A small connector is wanted between a clock's second hand and its seconds pin. Datum: the rear face of the hand, on the pin's axis.

The hand is 0.5 mm aluminium with a 3 mm hole in a 7.5 mm hub. It must be fixed for good and must not turn on the connector. The pin is plain steel, 1.0 mm in diameter, and ends 2 mm behind the datum. It runs inside the minute shaft, whose 2.2 mm bore opens 1.5 mm behind the datum and turns at another speed, so the two must not touch. The glass is 3.7 mm in front of the hand's front face.

The connector has to push on by hand and pull off for repair. It carries only 0.024 N mm and a jump each second. Indoors. 20,000 a year.

The pin ends inside the minute shaft, so the connector needs a stem that reaches in after it. The stem is 1.8 mm across, 0.2 mm clear of the bore all round, and 4 mm long. Its bore is 2 mm deep, so the pin's end meets the bore's floor and sets the hand's height.

A plain 1 mm press fit would depend on hundredths of a millimetre. Here a 0.5 mm slit, 3 mm long, makes two jaws, which are pinched in until each springs 0.025 mm on the pin. A small lead-in helps it on.

At the front, a 6 mm cap lies on the hand and a 3 mm shoulder fills its hole. Behind, a bead is staked out to 3.6 mm.

Brass C260 is ductile enough for cold heading and staking, and springy enough for the jaws. At 20,000 a year heading also saves turning each one.

The model, in OpenSCAD:

```openscad
// Socket. The cap lies on the second hand. One tool stakes the bead behind it and pinches the slit stem, whose jaws spring on the pin.

$fn = 96;
eps = 0.01;

HAND_T = 0.5;
CAP_D = 6;
CAP_H = 0.6;
STEM_D = 1.8;
STEM_L = 4;
SHOULDER_D = 3;
BEAD_D = 3.6;
BEAD_H = 0.3;
STEM_BORE = 1.04;
STEM_BORE_DEPTH = 2;
STEM_LEAD = 0.1;
SLIT_W = 0.5;
SLIT_L = 3;
JAW_PINCH = 0.045;
STAKE_STOCK = BEAD_H * (pow(BEAD_D, 2) - pow(STEM_D, 2)) / (pow(SHOULDER_D, 2) - pow(STEM_D, 2));

// Outline of the socket's stem from the bore's floor to the slit's root. Pinched, it narrows toward its mouth.
function stem_section(pinch = 0) =
    let (
        bore = STEM_BORE / 2,
        floor_z = STEM_BORE_DEPTH - STEM_L,
        narrowed = bore - pinch * (1 - STEM_BORE_DEPTH / SLIT_L)
    )
    [
        [0, floor_z],
        [narrowed, floor_z],
        [bore - pinch, STEM_LEAD - STEM_L],
        [bore - pinch + STEM_LEAD, -STEM_L],
        [STEM_D / 2 - pinch, -STEM_L],
        [STEM_D / 2, SLIT_L - STEM_L]
    ];

staked = true;

pinch = staked ? JAW_PINCH : 0;

module cap_profile() {
    fillet = CAP_H / 2;
    translate([0, HAND_T])
        hull() {
            square([CAP_D / 2, CAP_H - fillet]);
            square([CAP_D / 2 - fillet, CAP_H]);
            translate([CAP_D / 2 - fillet, CAP_H - fillet])
                circle(r = fillet);
        }
}

module shoulder_profile() {
    square([SHOULDER_D / 2, HAND_T + eps]);
}

module bead_profile() {
    h = staked ? BEAD_H : STAKE_STOCK;
    translate([0, -h])
        square([(staked ? BEAD_D : SHOULDER_D) / 2, h]);
}

module stem_profile() {
    polygon(concat(stem_section(pinch), [[STEM_D / 2, 0], [0, 0]]));
}

module slit() {
    side = [
        [SLIT_W / 2 - pinch, -STEM_L - eps],
        [SLIT_W / 2 - pinch, -STEM_L],
        [SLIT_W / 2, SLIT_L - STEM_L]
    ];
    rotate([90, 0, 90])
        linear_extrude(height = 2 * STEM_D, center = true)
            polygon(concat(side, [for (i = [len(side) - 1 : -1 : 0]) [-side[i][0], side[i][1]]]));
}

module socket() {
    difference() {
        rotate_extrude()
            union() {
                cap_profile();
                shoulder_profile();
                bead_profile();
                stem_profile();
            }
        slit();
    }
}

socket();
```
